Housing for a drone's removable battery, carried on top of the aircraft in the rain. Datum: centre of its underside.

- Below: a metal coupling with a 22.96 mm boss, 1.8 mm high, and three 2.2 mm screws 25.5 mm out that also hold the pack.
- Inside: a pack 66.7 mm across, with a flat 30.45 mm from the axis on the -y side. It reaches z = 80 and has 414 g of cells. Leads and plugs need space above it.
- On top, at z = 114: a cap with a 66.8 mm spigot and O-ring. On ±x, two snap tabs, each 20 degrees wide, reach 24 mm down with barbs out to a 34 mm radius. A lock screw with a 4.6 mm sealing washer enters from +y at z = 106.5, into a lug of the cap that is 16 degrees wide and reaches 11 mm down and in to a 28.5 mm radius. The cap must not close when reversed.
- On -y, at z = 53: a slide switch, 8.6 x 4.4 mm, guarded against knocks. Its slider is 11 mm wide and stands 3.7 mm above the face that the switch sits on.
- An 8 mm vent membrane for warm air.
- Straps hook on at both sides.
- 150 a year.

The pack sets the bore at 67 mm. With 1.5 mm of wall the can is 70 mm outside, on a 2 mm floor. I print it in ASA standing on that floor, solid, and paint it. A mould with this many side features would cost too much for 150 a year.

The cap's barbs need room outside the bore, so the wall swells into two side panels of 39 mm radius. Inside each, a ledge at z = 94 catches the barb. Three strap hooks sit on each panel. A solid ridge 0.8 mm proud would leave a strap nothing to catch behind, so each hook is a lip 2 mm thick that stands 2 mm clear of the panel, on an arm that reaches out to a 43 mm radius and slopes at 45 degrees underneath. The lip is 9 mm wide, as a post 2 mm square could snap between the print's layers.

On the -y side the inner wall is flat, 30.6 mm from the axis, which keys the pack. Outside it is a recess of 18 x 36 mm for the switch, with a sloping roof that prints cleanly. It is only 3 mm deep, so the slider sticks out 0.7 mm past the can. A rib 2 mm wide along each side of the recess guards it: the ribs reach out to y = -37, 1.3 mm past the slider, and their lower ends slope at 45 degrees.

A small shelf 4.5 mm below the mouth stops a reversed cap. The mouth is flared by 0.5 mm so that the O-ring enters without being cut. The membrane lies in a shallow seat over a 3 mm hole at z = 92. That hole is far too small for a failing cell, which gives off litres of hot gas within seconds: the can would burst or throw its cap. So an 18 mm blow-out hole goes through the -y wall at z = 92, closed against rain by a soft silicone plug that a push of 5 N from inside drives out. That takes 0.02 MPa, which lifts the cap with 70 N. Adhesive foil would hold about ten times as much, and the cap would go first. I print the hole over a support, so that it comes out round for the plug. No strap may run across the plug. Try on the first can that the plug lets go at 5 N and that the cap holds 70 N.

CAD program (CadQuery, mm):

```python
"""Canister."""

import math
import cadquery as cq

WALL = 1.3  # of the printed shells
SEAM_W = 0.5
SEAM_DEPTH = 0.3
CAN_SEAM_Z = 7
TAPPING_CLEAR = 2.4
COUPLING_BOSS_D = 23
COUPLING_BOLT_R = 25.5
THIRDS = (90, 210, 330)
CAN_D, CAN_H, CAN_WALL, CAN_FLOOR = 70, 114, 1.5, 2
PANEL_R, PANEL_W, PANEL_Z, PANEL_RAMP = 39, 56, (4, 107), 5
LABEL_ANGLES, LABEL_Z, STRIP_ANGLE, HOOK_ANGLES, HOOK_Z = (3, 25), ((16, 40), (70, 97)), 26.5, (28, 40), (15, 55, 95)
HOOK_R, HOOK_LIP = 43, 2  # outer radius and thickness of the lip that a strap catches behind
RECESS, RECESS_Z, RECESS_Y, CAN_FLAT_Y = (18, 36), 60.5, -32, -30.6
GUARD_X, GUARD_W, GUARD_Y = 10.5, 2, -37  # ribs beside the recess; they stand out past the switch's slider
GAUGE, GAUGE_Z = (9, 14), 67
SWITCH = (8.6, 4.4, 4.5)
SWITCH_Z = 53
VENT_D, VENT_Z, MEMBRANE = 3, 92, (8, 0.3)  # lets the warm air out of the sealed canister
BLOW_OUT_D = 18  # lets out the gas of a failing cell; a soft plug closes it
SNAP_SPAN = 20
SNAP_BARB = 0.5
SNAP_DROP = 20
CAP_SEAL_LEAD = (0.5, 1.2)
CAP_SCREW_Z = -7.5
CAP_WASHER = (2.2, 4.6, 0.5)
CAP_SCREW_SEAT = 0.3
CAP_SHELF = (20, 31.2, 4.5)  # degrees, inner radius, depth under the mouth; the lug of a cap that is put on reversed stands on it


def polar(r, angle):
    return (r * math.cos(math.radians(angle)), r * math.sin(math.radians(angle)))


def band(r0, r1, z0, z1):
    return [(r0, z0), (r1, z0), (r1, z1), (r0, z1)]


def sector(points, start=0, end=360):
    """A half section swept about z between two azimuths."""
    swept = cq.Workplane("XZ").polyline(points).close().revolve(end - start, (0, 0), (0, 1))
    return swept.rotate((0, 0, 0), (0, 0, 1), start)


PACK_SCREWS = [polar(COUPLING_BOLT_R, a) for a in THIRDS]
CAN_R, CAN_BORE_R = CAN_D / 2, CAN_D / 2 - CAN_WALL
POCKET_TOP, LEDGE_Z = PANEL_Z[1] - 2.2, CAN_H - SNAP_DROP

z0, z1 = PANEL_Z
room_r = PANEL_R - WALL
can = sector([(0, 0), (CAN_R - 0.6, 0), (CAN_R, 0.6), (CAN_R, CAN_H), (0, CAN_H)])
can = can.cut(sector([(CAN_R, CAN_SEAM_Z), (CAN_R - SEAM_DEPTH, CAN_SEAM_Z), (CAN_R, CAN_SEAM_Z + SEAM_W)]))

# the two side panels
panels = sector(
    [(CAN_R - 1, z0 - 1), (PANEL_R, z0 + PANEL_RAMP - 1), (PANEL_R, z1 - PANEL_RAMP + 1), (CAN_R - 1, z1 + 1)]
).intersect(cq.Workplane("XY").box(3 * PANEL_R, PANEL_W, CAN_H, centered=(True, True, False)))
pockets = sector(
    [(CAN_BORE_R - 1, z0 + 1), (room_r, z0 + PANEL_RAMP + 1), (room_r, POCKET_TOP - 4), (CAN_BORE_R - 1, POCKET_TOP + 1)]
).intersect(cq.Workplane("XY").box(3 * PANEL_R, PANEL_W - 2 * WALL, CAN_H, centered=(True, True, False)))
can = can.union(panels).cut(pockets)

for side in (0, 180):
    r0, r1, end = CAN_BORE_R - 0.5, room_r + 0.2, side + SNAP_SPAN / 2
    # ledge for the cap's barb, and a stop; with the cap's screw out, a twist the other way frees it
    can = can.union(sector([(r0, LEDGE_Z), (CAN_BORE_R + SNAP_BARB + 0.05, LEDGE_Z), (r1, LEDGE_Z - 4),
                            (r1, POCKET_TOP - 3.5), (r0, POCKET_TOP + 1.5)], end - SNAP_SPAN, end + 3))
    can = can.union(sector([(r0, LEDGE_Z + 1), (r0, LEDGE_Z - 2.5), (r1, LEDGE_Z - 7.5), (r1, LEDGE_Z + 1)], end + 0.5, end + 3))
    for low, high in LABEL_Z:
        can = can.cut(sector([(PANEL_R - 0.5, low), (PANEL_R + 1, low), (PANEL_R + 1, high + 1), (PANEL_R - 0.5, high - 0.5)],
                             side + LABEL_ANGLES[0], side + LABEL_ANGLES[1]))
    can = can.cut(sector(band(PANEL_R - 0.4, PANEL_R + 1, z0, z1), side + STRIP_ANGLE - 0.5, side + STRIP_ANGLE + 0.5))
    for z in HOOK_Z:  # strap hooks: an arm that slopes underneath, and a lip on its end
        can = can.union(sector([(PANEL_R - 0.5, z + PANEL_R - 0.5 - HOOK_R), (HOOK_R, z), (HOOK_R, z + 3.5), (HOOK_R - HOOK_LIP, z + 3.5),
                                (HOOK_R - HOOK_LIP, z + 0.8), (PANEL_R - 0.5, z + 0.8)], side + HOOK_ANGLES[0], side + HOOK_ANGLES[1]))

can = can.cut(sector([(0, CAN_FLOOR), (CAN_BORE_R, CAN_FLOOR), (CAN_BORE_R, CAN_H - CAP_SEAL_LEAD[1]),
                      (CAN_BORE_R + CAP_SEAL_LEAD[0], CAN_H), (0, CAN_H)]))
span, shelf_r, shelf_z = CAP_SHELF[0], CAP_SHELF[1], CAN_H - CAP_SHELF[2]
can = can.union(sector([(shelf_r, shelf_z), (shelf_r, shelf_z - 1.5), (CAN_BORE_R + 0.3, shelf_z - 5), (CAN_BORE_R + 0.3, shelf_z)],
                       270 - span / 2, 270 + span / 2))

# flat behind the switch; it keys the cell holders
flat_r = CAN_BORE_R + 0.5
flat_x = math.sqrt(flat_r**2 - CAN_FLAT_Y**2)
can = can.union(
    cq.Workplane("XY", origin=(0, 0, CAN_FLOOR))
    .moveTo(-flat_x, CAN_FLAT_Y)
    .threePointArc((0, -flat_r), (flat_x, CAN_FLAT_Y))
    .close()
    .extrude(RECESS_Z + RECESS[1] / 2)
)

roof = RECESS_Z + RECESS[1] / 2  # it slopes
recess = (
    cq.Workplane("XZ", origin=(0, RECESS_Y, RECESS_Z))
    .rect(*RECESS)
    .extrude(5)
    .edges("|Y")
    .fillet(2)
    .cut(
        cq.Workplane("YZ")
        .polyline([(RECESS_Y, roof - CAN_R - RECESS_Y), (RECESS_Y, roof), (-CAN_R, roof)])
        .close()
        .extrude(RECESS[0], both=True)
    )
)
gauge = cq.Workplane("XZ", origin=(0, RECESS_Y, GAUGE_Z)).rect(*GAUGE).extrude(-0.3).edges("|Y").fillet(1)
can = can.cut(recess).cut(gauge)

foot = RECESS_Z - RECESS[1] / 2
for s in (1, -1):  # ribs that guard the slider; their lower ends slope
    can = can.union(
        cq.Workplane("YZ", origin=(s * GUARD_X, 0, 0))
        .polyline([(RECESS_Y, foot + GUARD_Y - RECESS_Y), (GUARD_Y, foot), (GUARD_Y, roof), (RECESS_Y, roof)])
        .close()
        .extrude(GUARD_W / 2, both=True)
    )
can = can.cut(cq.Workplane("XY", origin=(0, RECESS_Y, SWITCH_Z)).box(SWITCH[1] + 0.2, 4, SWITCH[0] + 0.2))

can = can.cut(
    cq.Workplane("XY")
    .circle((COUPLING_BOSS_D + 0.2) / 2)
    .pushPoints(PACK_SCREWS)
    .circle(TAPPING_CLEAR / 2)
    .extrude(CAN_FLOOR)
)
for z, d, depth in (
    (VENT_Z, MEMBRANE[0] + 0.4, MEMBRANE[1]),
    (VENT_Z, VENT_D, 2 * CAN_WALL),
    (CAN_H + CAP_SCREW_Z, CAP_WASHER[1] + 0.4, CAP_SCREW_SEAT),
    (CAN_H + CAP_SCREW_Z, TAPPING_CLEAR, 2 * CAN_WALL),
):
    can = can.cut(cq.Workplane("XZ", origin=(0, CAN_R, z)).circle(d / 2).extrude(depth))
can = can.cut(cq.Workplane("XZ", origin=(0, -CAN_R, VENT_Z)).circle(BLOW_OUT_D / 2).extrude(-3 * CAN_WALL))

result = can
```
